In a toy dinosaur's neck a rod turns a cam's lift into the opening of the mouth. Heights are from the neck's flat face, along the rod. An acetal cam, 3 mm thick, turns 18.5 mm below and reaches up to 14.3 mm from its axis with the mouth open, 8.3 less with it shut. Beside it, a gearbox face stands 2.0 mm left of the rod's middle and ends about 6 mm below the neck face; a switch lobe starts 2.1 mm to the right.

The guide is a hole from 1.5 below to 10 above, 3.2 x 9.2 mm at its top and, by its draft, 3.45 x 9.45 at its foot. At the top the rod lifts an acetal flap. The flap's flat face lies 14 mm above the head's hinge axis, which is 12 mm behind the rod and 25 up, and it tilts 19° either way. The push reaches 17 N when a child forces the mouth shut. Dry, indoors, 60,000 a year.

Both ends slide on acetal, so I choose nylon, PA6, which runs dry against it. The rod is a flat bar, 3 x 9 mm, injection moulded lying in the parting. The flat section keeps it from turning in its guide.

Both ends are full rounds of 1.5 mm radius, since the cam's slope and the flap's tilt keep changing. The length follows from the open mouth. The lower end rests on the cam at 14.3 - 18.5 = -4.2 mm. The upper round's centre lies at 25 + 12.5 / cos 19° + 12 tan 19° = 42.35 mm. That makes 48 mm over all.

The full width would hit the gearbox and the lobe. The lowest 7 mm are therefore narrowed to 3.4 mm, which leaves 0.3 mm on the left and 0.4 on the right while the rod stands straight. That is too little. With the mouth shut, the guide's play of 0.1 mm a side at its top and 0.225 at its foot lets the toe's end, 11 mm below the guide, swing out by 0.225 + 11 x 0.325 / 11.5 = 0.54 mm. The toe can then rub on the gearbox, or catch on its edge as the rod drops and hold the mouth open. It must be narrowed to 2.6 mm, which leaves 0.7 and 0.8 mm and raises its stress to 17 / (3 x 2.6) = 2.2 MPa. As drawn it is still 3.4 mm. With the mouth shut, the wide part ends 5.5 mm below the neck face, still above the gearbox. The toe's section carries 17 / (3 x 3.4) = 1.7 MPa.

The model, in CadQuery:

```python
"""Push rod. Its narrow toe passes the gearbox and rides on the cam."""

import math
import cadquery as cq

HINGE = (-9, 25)
MOUTH = 38
ROD_X, ROD_W, ROD_T, ROD_TOE, PAD_HIGH = 3, 9, 3, (3.4, 5.5), 14  # push rod, and the head's pad over the hinge
CAM_DOWN = 18.5
CAM_R = 14.3


def cos(a):
    return math.cos(math.radians(a))


def tan(a):
    return math.tan(math.radians(a))


ROD_ARM = ROD_X - HINGE[0]
STROKE = 2 * ROD_ARM * tan(MOUTH / 2)
ROD_TOP = HINGE[1] + (PAD_HIGH - ROD_T / 2) / cos(MOUTH / 2) + STROKE / 2  # middle of its rounded end, mouth open
ROD_FOOT = CAM_R - CAM_DOWN + ROD_T / 2

rod = (
    cq.Workplane("XZ")
    .center(0, (ROD_TOP + ROD_FOOT) / 2)
    .slot2D(ROD_TOP - ROD_FOOT + ROD_T, ROD_T, 90)
    .extrude(ROD_W / 2, both=True)
)
toe_sides = (
    cq.Workplane("XY", origin=(0, 0, ROD_FOOT))
    .pushPoints([(0, (ROD_W + ROD_TOE[0]) / 2), (0, -(ROD_W + ROD_TOE[0]) / 2)])
    .box(2 * ROD_T, ROD_W, 2 * ROD_TOE[1])
)

result = rod.cut(toe_sides)
```
